The lift of a screwdriving robot hangs on a ball screw, held at its top by a pair of angular-contact bearings in a block. This part keeps the bearings in the block. Datum: the screw's axis, with z 0 at the top of the upper bearing, mm.

- Bearings: 22 outside; the outer ring's inner edge is 12.9 across. Only the outer ring may be touched.
- Block: top face at z −0.2, reaching 16 from the axis at the front and 18 at the sides; M3 threads at (±11.5, ±11.5), 7 deep.
- A spacer, 12 across, turns with the screw from z 0 to 5. Above it turns a lock nut, 13.9 across its corners.
- Thrust: 600 N upward at worst.
- 300 a year.

The bearings stand 0.2 mm proud of the block, so a flat plate is enough: tightened down, it presses on the outer ring before it can reach the block, and leaves no play.

It is milled from 6061, 32 mm square, which ends flush with the block's front. An 18 mm bore leaves a 2 mm wide seat on the outer ring and 3 mm of air round the spacer. At 4 mm thick it stays 1 mm below the turning lock nut.

Four M3 screws share the thrust, 150 N each. The weakest section runs through the bore, where two strips of 7 mm remain. Half the thrust works there on a lever of about 5.1 mm between ring and screws: 300 × 5.1 / (14 × 4² / 6) = 41 MPa, which 6061 carries easily.

The screws' own pull bends the cap harder, because it stands clear of the block. At the 1.2 N m usual for M3 each would pull about 2000 N, and 4000 × 5.1 / 37.3 = 546 MPa is twice the yield of 6061-T6, about 275 MPa. So they are tightened evenly to 0.3 N m only, with thread-locking fluid. That gives about 500 N each, well above the 150 N of thrust, and 1000 × 5.1 / 37.3 = 137 MPa, half the yield.

The part in FreeCAD (millimetres):

```python
"""Bearing cap. The screw's axis stands at x 14, y -29; z 0 is the top of the upper bearing."""

import FreeCAD as App
import Part
from FreeCAD import Vector

SIDES = (-1, 1)
CLEARANCE = {3: 3.4, 4: 4.5, 5: 5.5, 6: 6.6, 8: 9.0}
SCREW_X = 14
SCREW_Y = -29
CAP_T = 4
CAP_SCREWS = [(SCREW_X + a * 11.5, SCREW_Y + b * 11.5) for a in SIDES for b in SIDES]


def level(points, z):
    return [Vector(p[0], p[1], z) for p in points]


def slab(x, y, z, r):
    """A block between limits, its edges along z rounded."""
    box = Part.makeBox(x[1] - x[0], y[1] - y[0], z[1] - z[0], Vector(x[0], y[0], z[0]))
    upright = [e for e in box.Edges if e.BoundBox.ZLength > (z[1] - z[0]) / 2]
    return box.makeFillet(r, upright)


def about(size, middle=0.0):
    return (middle - size / 2, middle + size / 2)


def holes(shape, points, d, depth):
    """Holes that start in a face which looks up."""
    return shape.cut([Part.makeCylinder(d / 2, depth, p, Vector(0, 0, -1)) for p in points])


cap = slab(about(32, SCREW_X), about(32, SCREW_Y), (0, CAP_T), 3)
cap = holes(cap, [Vector(SCREW_X, SCREW_Y, CAP_T)], 18, CAP_T)
cap = holes(cap, level(CAP_SCREWS, CAP_T), CLEARANCE[3], CAP_T)

result = cap
Part.show(result)
```
